- The fixed foot of a table-top robot arm; houses the shoulder motor and wiring.
- Datum: shoulder axis at table level; x forward, z up.
- Table: M8 screws at x = 34 and −86 or −101, y = ±60; 6 mm dowels at (−34, ±60).
- Shoulder drive on top at z = 150: spigot Ø90 × 5, rim Ø110, eight M4 on Ø101 from 22.5°, a 3 mm dowel at 225°. Its motor, with plugs, passes Ø82 and hangs down to z = 65.
- Two M8 stop screws at radius 69, ±146°, each hit with 810 N sideways.
- Conduit fitting M32 at x = −102, seat at z = 149; its harness clip takes an M5 screw at y = 17.5, z = 128.
- Rear closing plate at x = −125: M4 at y = ±43, z = 28 and 126. Its shelf, 68 wide, slides in. The plate carries the protective earth into the base, which houses 200 V wiring, so the face under it stays bare metal.
- Shoulder's zero gauge: stands in a slot in the top, 5 wide and 2 deep, from x = −55.5 to −70.5 at y = 0.
- Accessories: four M4, 6 deep, beside the conduit at x = −115 and −85, y = ±30.
- Loads, N m: 36 tilting, 56 twisting.
- Indoors. 1,200 a year.

The piece is a closed box with a heavy top, wanted 1,200 times a year. I cast it in A356 in a gravity die, with a sand core for the inside, then mill the seats and paint it. The rear face, the shoulder drive's seat, the zero gauge's slot, the underside and all bores and threads are masked: paint on the rear face would break the base's earth, and paint in the slot would keep the gauge out.

- The column is 98 wide at the rear, with a round front of radius 60, which leaves a land round the Ø110 rim.
- Walls are 7 thick and the floor 8. The roof is 12, so that the M4 threads, 8 deep, end inside it and the M8 stop screws get at least 12 of thread.
- The rear window, 74 × 126, lets the core out and the 68 mm shelf in.
- The die parts on the middle plane, so the feet taper outward, to 138 across. Milled pads at 8.5 give the M8 heads a flat seat.
- A lug under the roof takes the harness clip, which keeps conduit pull off the plugs.

The model, in FreeCAD:

```python
"""Base."""

import math
import FreeCAD as App
import Part
from FreeCAD import Vector


def polar(radius, angle, centre=(0, 0)):
    return centre[0] + radius * math.cos(math.radians(angle)), centre[1] + radius * math.sin(math.radians(angle))


def ring(pcd, angles, centre=(0, 0)):
    return [polar(pcd / 2, angle, centre) for angle in angles]


def paired(*spots):
    return [(x, side * y) for x, y in spots for side in (-1, 1)]


PITCH = {3: 0.5, 4: 0.7, 5: 0.8, 6: 1, 8: 1.25}
CLEAR = {3: 3.4, 4: 4.5, 5: 5.5, 6: 6.6, 8: 9}
LEAD_IN, EDGE_BREAK = 0.5, 0.4  # chamfers at the mouths of bores, and on the castings' cut edges that a hand meets
DRAFT = 2
BASE_H, BASE_DECK, BASE_STEP_X = 150, 149, -68
BASE_W, BASE_REAR, BASE_R, BASE_BLEND, BASE_EDGE = 98, -125, 60, 60, 2
BASE_WALL, BASE_FLOOR, BASE_ROOF = 7, 8, 12
FOOT_W, FOOT_FRONT, FOOT_T, FOOT_PAD, FOOT_SPOT, FOOT_CORNER, FOOT_ROOT = 138, 52, 10, 8.5, 17, 6, 1.5
FOOT_HOLES = paired((34, 60), (34 - 120, 60), (34 - 135, 60))  # M8 on 120 x 120 or 135 x 120
FOOT_DOWELS, FOOT_DOWEL = paired((-34, 60)), 6
FOOT_RECESS_X = FOOT_HOLES[-1][0] - FOOT_SPOT / 2, FOOT_HOLES[2][0] + FOOT_SPOT / 2  # one milled pad round the top of each rear pair of holes
FOOT_RECESS_Y, FOOT_RECESS_R = FOOT_HOLES[-1][1] - FOOT_SPOT / 2, 5
ACCESSORY_HOLES = paired((-115, 30), (-85, 30))
WINDOW_W, WINDOW_Z, WINDOW_R = 74, (10, 136), 5
BASE_CONDUIT = (-102, 0)
SHOULDER_STOP_R = 69
BASE_STOPS = paired(polar(SHOULDER_STOP_R, 146))  # the sleeves meet at 132.7 degrees and the heads at 135.2, before the arm reaches the conduit at 136.1
SHOULDER_STOP = dict(d=16, h=11, screw=8, length=16, seat=3, bush=10.5)
STOP_THREAD = 15
ZERO_NOTCH = 5
ZERO_SLOT_X = (-58, -68)
ZERO_SLOT_DEPTH = 2
SHOULDER_FLANGE = dict(spigot=90, spigot_h=5, rim=110, rim_h=6, hub=76, seat=14.5, thread=9.5, pcd=101, angles=[22.5 + k for k in range(0, 360, 45)])
DOWEL, DOWEL_L, FLANGE_DOWEL = 3, 10, polar(SHOULDER_FLANGE["pcd"] / 2, 225)
P_CLIP_D = 18
P_CLIP_T = 0.8
P_CLIP_LINER = 1.5
P_CLIP_SCREW = 17.5
P_CLIP_AXIS = P_CLIP_D / 2 + P_CLIP_LINER + P_CLIP_T
BASE_CLIP_Z, BASE_LUG = 128, (8, 12, 121)  # on a lug under the base's roof: thickness, inner and lower edge
BASE_LUG_X = BASE_CONDUIT[0] + P_CLIP_AXIS
REAR_SCREWS = [(x, z) for x in (-43, 43) for z in (28, 126)]
REAR_BOSS = (9, 15)  # diameter and length
FITTING_THREAD = 32
REAR = App.Placement(Vector(BASE_REAR, 0, 0), App.Rotation(Vector(0, -1, 0), Vector(0, 0, 1), Vector(-1, 0, 0)))


def holes(shape, spots, d, start, end, frame=App.Placement()):
    tools = [Part.makeCylinder(d / 2, abs(end - start), Vector(x, y, min(start, end))).transformed(frame.toMatrix()) for x, y in spots]
    return shape.cut(tools)


def tapped(shape, spots, size, face, depth, frame=App.Placement()):
    """Blind threads from a face (upward if depth is positive), with three pitches of core hole beyond."""
    shape = holes(shape, spots, size, face, face + depth, frame)
    return holes(shape, spots, size - PITCH[size], face, face + depth + math.copysign(3 * PITCH[size], depth), frame)


def lead_in(shape, spot, d, face, way):
    """Chamfers the mouth of a bore that runs from a face, upward (1) or downward (-1)."""
    return shape.cut(Part.makeCone(d / 2 + LEAD_IN, d / 2, LEAD_IN, Vector(*spot, face), Vector(0, 0, way)))


def countersinks(shape, spots, d, face, way):
    """Breaks the mouths of drilled holes that run from a face, upward (1) or downward (-1)."""
    return shape.cut([Part.makeCone(d / 2 + EDGE_BREAK, d / 2, EDGE_BREAK, Vector(*spot, face), Vector(0, 0, way)) for spot in spots])


def base_plan(inset, rear, z=0):
    r, blend, w = BASE_R - inset, BASE_BLEND + inset, BASE_W / 2 - inset
    cy = w + blend
    cx = -math.sqrt((r + blend) ** 2 - cy ** 2)
    jx, jy = cx * r / (r + blend), cy * r / (r + blend)
    mx, my = polar(blend, (math.degrees(math.atan2(-cy, -cx)) - 90) / 2, (cx, cy))
    edges = [
        Part.LineSegment(Vector(rear, -w, z), Vector(cx, -w, z)),
        Part.Arc(Vector(cx, -w, z), Vector(mx, -my, z), Vector(jx, -jy, z)),
        Part.Arc(Vector(jx, -jy, z), Vector(r, 0, z), Vector(jx, jy, z)),
        Part.Arc(Vector(jx, jy, z), Vector(mx, my, z), Vector(cx, w, z)),
        Part.LineSegment(Vector(cx, w, z), Vector(rear, w, z)),
        Part.LineSegment(Vector(rear, w, z), Vector(rear, -w, z)),
    ]
    return Part.Face(Part.Wire([e.toShape() for e in edges]))


def slot(start, end, r, up):
    """A slot's face between two centres; up is the unit vector across it."""
    along = (end - start).normalize() * r
    across = up * r
    edges = [
        Part.LineSegment(start - across, end - across),
        Part.Arc(end - across, end + along, end + across),
        Part.LineSegment(end + across, start + across),
        Part.Arc(start + across, start - along, start - across),
    ]
    return Part.Face(Part.Wire([e.toShape() for e in edges]))


def base_body():
    """Column and feet, solid. The die parts on the middle plane, so the feet taper outward."""
    taper = (FOOT_W - BASE_W) / 2 * math.tan(math.radians(DRAFT))
    body = base_plan(0, BASE_REAR).extrude(Vector(0, 0, BASE_H))
    body = body.makeChamfer(BASE_EDGE, [e for e in body.Edges if e.CenterOfMass.z > BASE_H - 0.01 and e.CenterOfMass.x > BASE_REAR + 1])
    section = [(-FOOT_W / 2, 0), (FOOT_W / 2, 0), (FOOT_W / 2, FOOT_T - taper), (0, FOOT_T + 2.5 * taper), (-FOOT_W / 2, FOOT_T - taper), (-FOOT_W / 2, 0)]
    feet = Part.Face(Part.makePolygon([Vector(BASE_REAR, y, z) for y, z in section])).extrude(Vector(FOOT_FRONT + 3 - BASE_REAR, 0, 0))
    corners = [(BASE_REAR, -FOOT_W / 2), (FOOT_FRONT, -FOOT_W / 2), (FOOT_FRONT + 2.5, 0), (FOOT_FRONT, FOOT_W / 2), (BASE_REAR, FOOT_W / 2), (BASE_REAR, -FOOT_W / 2)]
    outline = Part.Face(Part.makePolygon([Vector(x, y, 0) for x, y in corners])).extrude(Vector(0, 0, 2 * FOOT_T))
    outline = outline.makeFillet(FOOT_CORNER, [e for e in outline.Edges if abs(e.CenterOfMass.x - FOOT_FRONT) < 0.01])
    body = body.fuse(feet.common(outline)).removeSplitter()
    return body.makeFillet(FOOT_ROOT, [e for e in body.Edges if abs(e.CenterOfMass.z - FOOT_T) < 0.5 and e.BoundBox.XLength > 20])


def base_room():
    """What the sand core leaves: the room for motor and cables, and the rear window"""
    room = base_plan(BASE_WALL, BASE_REAR + BASE_WALL, BASE_FLOOR).extrude(Vector(0, 0, BASE_H - BASE_ROOF - BASE_FLOOR))
    room = room.makeFillet(1.9, [e for e in room.Edges if e.CenterOfMass.x < BASE_REAR + BASE_WALL + 1 or e.BoundBox.ZLength < 1])
    room = room.cut([
        Part.makeCone(REAR_BOSS[0] / 2, REAR_BOSS[0] / 2 + 0.5, REAR_BOSS[1], Vector(x, z, -REAR_BOSS[1])).transformed(REAR.toMatrix())
        for x, z in REAR_SCREWS
    ])
    window = Part.makeBox(2 * BASE_WALL, WINDOW_W, WINDOW_Z[1] - WINDOW_Z[0], Vector(BASE_REAR, -WINDOW_W / 2, WINDOW_Z[0]))
    window = window.makeFillet(WINDOW_R, [e for e in window.Edges if e.BoundBox.XLength > 1])
    room = room.fuse(window).removeSplitter()
    room = room.cut(Part.makeBox(BASE_LUG[0], BASE_W / 2, BASE_H - BASE_LUG[2], Vector(BASE_LUG_X, *BASE_LUG[1:])))
    # the lug's roots at the roof and the side wall
    roots = []
    for e in room.Edges:
        c = e.CenterOfMass
        on_lug = BASE_LUG_X - 0.01 < c.x < BASE_LUG_X + BASE_LUG[0] + 0.01 and c.y > BASE_LUG[1] - 0.01 and c.z > BASE_LUG[2] - 0.01
        if on_lug and (c.z > BASE_H - BASE_ROOF - 1 or c.y > BASE_W / 2 - BASE_WALL - 1):
            roots.append(e)
    return room.makeFillet(1.9, roots)


def base_shell():
    """The hollow casting, with its faces and the conduit's deck milled."""
    shell = base_body().cut(base_room())
    return shell.cut(Part.makeBox(-BASE_REAR, FOOT_W, BASE_ROOF, Vector(BASE_STEP_X + BASE_REAR, -FOOT_W / 2, BASE_DECK)))


def foot_recess(y):
    """The outline of the pad round the top of the rear foot holes, in a plane across y."""
    z = FOOT_PAD + FOOT_RECESS_R
    middle = sum(FOOT_RECESS_X) / 2
    half = (FOOT_RECESS_X[1] - FOOT_RECESS_X[0] - FOOT_RECESS_R) / 2
    return slot(Vector(middle - half, y, z), Vector(middle + half, y, z), FOOT_RECESS_R, Vector(0, 0, 1))


def zero_slot():
    return slot(Vector(ZERO_SLOT_X[1], 0, BASE_H), Vector(ZERO_SLOT_X[0], 0, BASE_H), ZERO_NOTCH / 2, Vector(0, 1, 0))


flange = SHOULDER_FLANGE
base = base_shell()
base = base.cut(zero_slot().extrude(Vector(0, 0, -ZERO_SLOT_DEPTH)))
deck_step = [
    e for e in base.Edges
    if e.CenterOfMass.z > BASE_H - 0.01
    and BASE_STEP_X - 1 < e.CenterOfMass.x < ZERO_SLOT_X[0] + ZERO_NOTCH
    and abs(e.CenterOfMass.y) < BASE_W / 3
]
outer = [e for e in base.Edges if e.CenterOfMass.z < 0.01 or e.CenterOfMass.x < BASE_REAR + 0.01]
base = base.makeChamfer(EDGE_BREAK, outer + deck_step)
base = holes(base, [(0, 0)], flange["spigot"], BASE_H - BASE_ROOF - 1, BASE_H)
base = lead_in(base, (0, 0), flange["spigot"], BASE_H, -1)
base = tapped(base, ring(flange["pcd"], flange["angles"]), 4, BASE_H, -8)
base = holes(base, [FLANGE_DOWEL], DOWEL, BASE_H - DOWEL_L / 2 - 1, BASE_H)
base = tapped(base, BASE_STOPS, SHOULDER_STOP["screw"], BASE_H, -STOP_THREAD)
base = holes(base, [BASE_CONDUIT], FITTING_THREAD, WINDOW_Z[1] - 1, BASE_H)
base = tapped(base, ACCESSORY_HOLES, 4, BASE_DECK, -6)
base = countersinks(base, ACCESSORY_HOLES, 4, BASE_DECK, -1)
base = holes(base, FOOT_HOLES, CLEAR[8], 0, FOOT_T + 1)
base = countersinks(base, FOOT_HOLES, CLEAR[8], 0, 1)
base = holes(base, FOOT_HOLES[:2], FOOT_SPOT, FOOT_PAD, FOOT_T + 2)
for side in (-1, 1):
    base = base.cut(foot_recess(side * FOOT_RECESS_Y).extrude(Vector(0, side * (FOOT_SPOT + 1), 0)))
    rim = []
    for e in base.Edges:
        c = e.CenterOfMass
        back = (
            abs(c.y - side * FOOT_RECESS_Y) < 0.01
            and abs(c.x - sum(FOOT_RECESS_X) / 2) < 0.01
            and FOOT_PAD + 1 < c.z < FOOT_T + 0.5
        )
        front = abs(c.y - side * FOOT_W / 2) < 0.01 and FOOT_PAD - 0.1 < c.z < FOOT_PAD + 0.5
        if back or front:
            rim.append(e)
    base = base.makeChamfer(EDGE_BREAK, rim)
base = countersinks(base, FOOT_HOLES, CLEAR[8], FOOT_PAD, -1)
base = holes(base, FOOT_DOWELS, FOOT_DOWEL, 0, FOOT_T + 1)
base = countersinks(base, FOOT_DOWELS, FOOT_DOWEL, 0, 1)
base = tapped(base, REAR_SCREWS, 4, 0, -10, REAR)
base = holes(base, [(-P_CLIP_SCREW, BASE_CLIP_Z)], 5, BASE_REAR - BASE_LUG_X, BASE_REAR - BASE_LUG_X - BASE_LUG[0], REAR)

result = base
Part.show(result)
```
